A magnifier's rim is a thin band, 8 mm wide, and its stem pulls on it at one spot. This part goes between them so that a push on the lens does not kink the band there.

From the lens centre, the band's underside is flat at 32.0 mm, square to the stem. On both sides it bends, with an outside radius of 4.5 mm, and rises at 26 degrees as two straight ramps. At the flat the band's two ends lap as lugs, one on the other. The outer lug stops 3.4 mm past the middle; on that side the band meets this part again where its ramp begins, about 6 mm out. The stem is 8 mm across, and its face, 7.2 mm across inside a chamfer, presses from outside. An M3 stud comes through the middle. Its neck measures 4.0 mm over the corners and stands 0.3 mm out of the band, and it must not hold this part off.

The stem is pulled up with 0.7 N m. Pushing the lens loads the joint with up to 0.23 N m, fore and aft or sideways. It is in plain view and gets handled. 100,000 a year.

What the band lacks is width at the stem, so I give it a cradle that follows its shape: a flat middle and a wing under each ramp. It is 20 mm long, where the flat alone is about 6 mm, so the stem's moment reaches well out along both ramps.

It is blanked from 0.5 mm DC01 strip, formed to a channel, trimmed, pierced, tumbled and nickel plated. The inside is 9 mm wide and takes the 8 mm band with 0.5 mm on each side. The low flanges stiffen it along its length. They stand 2.6 mm above the outer face in the middle and are trimmed to a curve round the lens's centre.

The hole is 4.1 mm and round, so the stud's neck drops into it and the saddle seats fully on the band. The neck's 0.3 mm stays within the 0.5 mm thickness, clear of the stem. The corners are rounded to 3 mm for the fingers, as seen from the stem. That alone would leave sharp upper corners of about 73 degrees at the flanges' ends, four in all, so the trimming die rounds these to 0.3 mm. Inside, only 0.53 mm of the flange's end stands straight above the bend: a radius of 0.3 mm takes 0.39 mm of it, while 0.5 mm would take 0.64 mm and run into the bend. Trimming leaves burrs, so the parts are tumbled before plating.

The part in FreeCAD (millimetres):

```python
"""Saddle."""

from math import cos, radians, sin, tan
import FreeCAD as App
import Part
from FreeCAD import Vector

LENS_D = 60
RIM_T = 0.5
SADDLE_L, SADDLE_W, SADDLE_T, SADDLE_LIP, SADDLE_R, SADDLE_CORNER = 20, 10, 0.5, 2.6, 1, 3
SADDLE_TIP = 0.3  # the flanges' upper corners, clear of the bend inside
RIM_BORE = 60.2
RAMP = 26
KNEE_R = 4
LAP_GAP = 0.02
HEAD_H = 0.9
SADDLE_HOLE = 4.1
RIM_R, HEAD_AT = (RIM_BORE + RIM_T) / 2, RIM_BORE / 2 + HEAD_H  # head, lugs and saddle are one solid stack on the stem, clear of the glass
LUGS_AT = [HEAD_AT + RIM_T / 2 + n * (RIM_T + LAP_GAP) for n in (0, 1)]
KNEES_X = [(RIM_R - at * cos(radians(RAMP))) / sin(radians(RAMP)) for at in LUGS_AT]
SADDLE_AT = LUGS_AT[1] + RIM_T / 2 + SADDLE_T


def saddle_form(inset):
    """What the saddle's outside (inset 0) or its inside encloses: a flat for the stem, and a wing under each ramp."""
    grow = RIM_T / 2 + SADDLE_T - inset
    mitre = tan(radians(RAMP / 2))
    knee_x, wing_x = KNEES_X[1] + grow * mitre, KNEES_X[1] + SADDLE_L + grow / mitre
    low, high = -LUGS_AT[1] - grow, -LUGS_AT[1] + SADDLE_L * tan(radians(RAMP)) + grow
    middle = (low + high) / 2
    y = inset - SADDLE_W / 2
    profile = Part.makePolygon([
        Vector(-knee_x, y, low),
        Vector(knee_x, y, low),
        Vector(wing_x, y, high),
        Vector(-wing_x, y, high),
        Vector(-knee_x, y, low),
    ])
    form = Part.Face(profile).extrude(Vector(0, SADDLE_W - 2 * inset, 0))
    knees = [e for e in form.Edges if e.BoundBox.YLength > 1 and e.CenterOfMass.z < middle]
    form = form.makeFillet(KNEE_R + RIM_T / 2 + grow, knees)
    rims = [e for e in form.Edges if e.BoundBox.YLength < 1 and e.CenterOfMass.z < high - 1]
    return form.makeFillet(SADDLE_R - inset, rims)


outline = Part.makeBox(
    SADDLE_L, SADDLE_W + 1, LENS_D, Vector(-SADDLE_L / 2, -(SADDLE_W + 1) / 2, -LENS_D)
)
outline = outline.makeFillet(SADDLE_CORNER, [e for e in outline.Edges if e.BoundBox.ZLength > 1])
outline = outline.cut(
    Part.makeCylinder(SADDLE_AT - SADDLE_LIP, 2 * SADDLE_W, Vector(0, -SADDLE_W, 0), Vector(0, 1, 0))
)
top = max(outline.Faces, key=lambda f: f.CenterOfMass.z)
outline = outline.makeFillet(SADDLE_TIP, top.Edges)  # meets the flanges only at their ends

saddle = (
    saddle_form(0)
    .cut(saddle_form(SADDLE_T))
    .common(outline)
    .cut(Part.makeCylinder(SADDLE_HOLE / 2, LENS_D, Vector(0, 0, -LENS_D)))
    .removeSplitter()
)

result = saddle
Part.show(result)
```
